A camera head on a robot arm has a folded hood of 2 mm aluminium sheet, and this part closes the upper part of its rear end, against rain and to keep the sheet from spreading. Relative to the head's tilt axis, the hood's rear end is 198 mm behind and the underside of its roof 69 mm above; the sides are 146 mm apart inside, and the inner bend radius is 2 mm. The head tilts 45° each way over a beam whose top is 112 mm below the axis, and its cables enter from behind, under this part. Tilted up, it may still pan 5° each way, about an axis 20 mm behind the tilt axis. Beside the beam, 25 to 29 mm from its middle, stands a spring balancer's ear. The ear's straight upper edge rises from 122 mm below the tilt axis, at 135 mm behind it, to 74 mm below, at 248 mm behind; 20 a year.

Tilting the head up swings its rear end down toward the beam, so the lower edge decides the part. At 45°, an edge that is 53 mm above the axis comes to (53 − 198) × 0.707 = −102.5 mm. That is 9.5 mm above the beam. An edge below about 40 mm would strike it.

The ear beside the beam is closer. That edge comes down (53 + 198) × 0.707 = 177.5 mm behind the axis, where the ear's top is 122 − 42.5 × 48 / 113 = 103.9 mm below it, so the gap is 1.4 mm. With the head panned 5°, the edge crosses the ear 3.1 mm farther back, where the ear is 1.3 mm higher, and only 0.1 mm is left. That is too little for a welded hood, as half a degree more tilt takes 1.2 mm. The part's lower edge is therefore 60 mm above the axis. At 45° it clears the beam by 14.4 mm and the ear by 4.3 mm, of which 2.9 mm are left at 5° of pan.

So the part is a strip 146 mm wide and only 9 mm high, from 60 to 69 mm above the axis. The space under it stays open for cables. Its upper corners have 2 mm radii to sit in the hood's bends.

It is 2 mm 5052, like the hood, so both weld alike, and the strip ties roof and sides together at their free end. It is laser-cut and tumbled, as hands reach past its lower edge to the cables.

CAD program (CadQuery, mm):

```python
"""Hood back. x runs forward from the hood's rear end, 198 behind the tilt axis; z is the height above that axis."""

import cadquery as cq

COVER = 2
HOOD_Y = 75
HOOD_TOP = 71

LOW = 60  # clears the balancer's ear with the head tilted up and panned 5 degrees

# An end wall of the hood. Below it the hood is open, and passes over its mount as it tilts.
y, z = HOOD_Y - COVER, HOOD_TOP - COVER
back = (
    cq.Workplane("YZ")
    .moveTo(-y, LOW)
    .lineTo(y, LOW)
    .lineTo(y, z)
    .lineTo(-y, z)
    .close()
    .extrude(COVER)
    .edges("|X and >Z")
    .fillet(COVER)
)

result = back
```
